A carriage finds its end position by a photoelectric sensor that looks upward and must see a target 5 to 8 mm above its top face. From the middle of that face, the carriage's underside is 122.5 mm up. When the carriage touches its end stop, two M4 threads in the underside are at x ±9 mm along the travel and y 16 mm behind the sensor; y -30 to +70 mm is free. The carriage arrives at 250 mm/s and brakes at 2 m/s², and the signal must come early enough to stop it. It works indoors, beside a belt. 100 a year are needed.

Braking from 250 mm/s at 2 m/s² takes 250² / (2 × 2000) = 15.6 mm. The target is therefore 36 mm wide and centred on the sensor at the end stop, so its edge arrives 18 mm early.

It is an angle of 1.5 mm DC01, laser-cut with one bend, and zinc-coated. The upright leg is 116 mm long, which leaves 122.5 - 116 = 6.5 mm to the sensor, in the middle of its range.

The foot is 26 mm long and turns back from the sensor's line. Its two 4.5 mm holes sit 16 mm from the bend, where the M4 threads are, and the screws go in from below beside the leg. Nothing pushes on the flag, so it needs no rib. The sensor sees only the sheet's 1.5 mm edge, so its reading is to be tested.

The part in OpenSCAD (millimetres):

```openscad
// Home flag. z = 0 is the carriage's underside, 122.5 mm above the sensor's top face; x = y = 0 is the sensor's middle, with the carriage at its end stop.

$fn = 96;

T15 = 1.52;
CLEAR_4 = 4.5;
FRAME_TOP = 910;
SWITCH_H = 7;
CARRIAGE_AT = [1290, 668, 1056];
PLATE_T = 15;
FLAG_SCREWS = [for (s = [-1, 1]) [s * 9, 16]];
eps = 0.01;

function arc(centre, r, start, end, steps = $fn / 4) =
    [for (k = [0:steps])
        let (a = start + (end - start) * k / steps)
        centre + r * [cos(a), sin(a)]];

// The section of a bent sheet, in (y, z): a flange back from the corner at the origin and a leg down from it.
module folded(t, radius, flange, leg) {
    centre = [radius + t, -radius - t];
    polygon(concat(
        [[flange, 0]],
        arc(centre, radius + t, 90, 180),
        [[0, -leg], [t, -leg]],
        arc(centre, radius, 180, 90),
        [[flange, -t]]
    ));
}

// Through holes, down from z = 0.
module holes(d, spots, depth) {
    for (spot = spots)
        translate([spot[0], spot[1], -depth - eps])
            cylinder(d = d, h = depth + 2 * eps);
}

drop = CARRIAGE_AT[2] - PLATE_T - FRAME_TOP - SWITCH_H - 8;

difference() {
    rotate([90, 0, 90])
        linear_extrude(height = 36, center = true)
            folded(T15, T15, 26, drop);
    holes(CLEAR_4, FLAG_SCREWS, T15);
}
```
